- Joins the hub of a grill's wheel to its rim.
- Hub: steel tube, 18 mm outside and 42 mm long.
- Rim: a steel hoop, 243.9 mm inside and 40 mm wide, concentric with the hub. Their middles lie in one plane.
- Load: about 180 N on each wheel while one person wheels the grill, with knocks from kerbs and side push in turns.
- Paving, lawn, rain.
- The grill's weight counts, as one end is lifted by hand.
- Two per grill, 40,000 a year.

Hub and rim are steel, so a flat steel disc welded to both makes the wheel with no fasteners. I use DC01 of 3 mm: 180 N is little in the disc's own plane, but side push in turns bends it, and there thickness counts.

The disc is 243.8 mm across with an 18.2 mm bore. That leaves 0.05 mm at the rim and 0.1 mm at the hub, so the parts centre each other for welding.

Five windows take out about 0.3 kg, a quarter of the disc's weight. What stays is placed where the load runs:

- five spokes, nearly parallel, 44 mm wide at the root and 48 mm at the rim;
- a solid centre of 44 mm radius, where side push bends it most;
- a band 21 mm wide inside the rim, which backs the hoop between the spokes.

The windows' corners have a 9 mm radius, to keep knocks from starting cracks. Blanking and piercing make it all from flat sheet, and the wheel is powder coated after welding.

The part in FreeCAD (millimetres):

```python
"""Wheel disc."""

import math
import FreeCAD as App
import Part
from FreeCAD import Vector

G11 = 3.04
SEAM = 0.1  # gap all round the hub; the rim has half of it
WHEEL_D = 250
HUB_D = 18
SPOKES, SPOKE_IN, SPOKE_OUT, SPOKE_SPREAD, SPOKE_CORNER = 5, 37, 101, 34, 9

# the window's straight sides run from its inner corner out to the SPOKE_OUT circle
spread = math.radians(SPOKE_SPREAD)
side = math.sqrt(SPOKE_OUT**2 - (SPOKE_IN * math.sin(spread)) ** 2) - SPOKE_IN * math.cos(spread)
x, y = SPOKE_IN + side * math.cos(spread), side * math.sin(spread)
inner = Vector(SPOKE_IN, 0, -G11 / 2)
right = Vector(x, -y, -G11 / 2)
left = Vector(x, y, -G11 / 2)
outline = Part.Wire([
    Part.LineSegment(inner, right).toShape(),
    Part.Arc(right, Vector(SPOKE_OUT, 0, -G11 / 2), left).toShape(),
    Part.LineSegment(left, inner).toShape(),
])
window = Part.Face(outline).extrude(Vector(0, 0, G11))
corners = [e for e in window.Edges if e.BoundBox.ZLength > G11 / 2]
window = window.makeFillet(SPOKE_CORNER, corners)

bottom = Vector(0, 0, -G11 / 2)
disc = Part.makeCylinder(WHEEL_D / 2 - G11 - SEAM / 2, G11, bottom)
disc = disc.cut(Part.makeCylinder(HUB_D / 2 + SEAM, G11, bottom))
for i in range(SPOKES):
    disc = disc.cut(window.rotated(Vector(0, 0, 0), Vector(0, 0, 1), -90 + i * 360 / SPOKES))

result = disc
Part.show(result)
```
